A winch rope folds a robot's climbing arm, and the rope's spliced eye is anchored inside the arm's tubular end. The eye needs something round to bear on.

- Tube: 19 mm clear between the two walls that an M5 bolt crosses.
- The bolt's axis is 9.5 mm from the inside of a third wall, and the eye has to pass between.
- Rope: 4 mm thick, pulling with up to 1,490 N at the middle of the bolt. It swings round the bolt as the arm moves through 100°.
- The rope must not chafe.
- One robot a year, one anchor in each.

Bearing directly on an M5 bolt, the rope would bend sharply and rub on thread. A sleeve over the bolt solves both, and it can turn as the rope swings.

Its outside is 9.5 mm, more than twice the rope's thickness. It can't grow much: from its surface to the nearby wall 9.5 − 4.75 = 4.75 mm remain for the 4 mm rope. The bore is 5.2 mm, and the length of 18.6 mm leaves 0.4 mm of play in the tube. Both outer edges are chamfered by 0.3 mm.

The sleeve also spreads the pull toward the walls, which spares the bolt from bending. If it carries the whole moment, that is about 6,200 N mm on 77 mm³, or 81 MPa. 7075-T6 takes this with a wide margin. It is drilled and parted off the bar.

CAD program (CadQuery, mm):

```python
"""Rope thimble."""

import cadquery as cq

NARROW = 25.4
HEAVY_WALL = 3.2
HOLE = 5.2
STANDOFF_D = 9.5

outside = STANDOFF_D
bore = HOLE
length = NARROW - 2 * HEAVY_WALL - 0.4
edge = 0.3

result = cq.Workplane("XY").circle(outside / 2).extrude(length)
if edge:
    result = result.faces("<Z or >Z").edges().chamfer(edge)
result = result.faces(">Z").workplane().hole(bore)
```
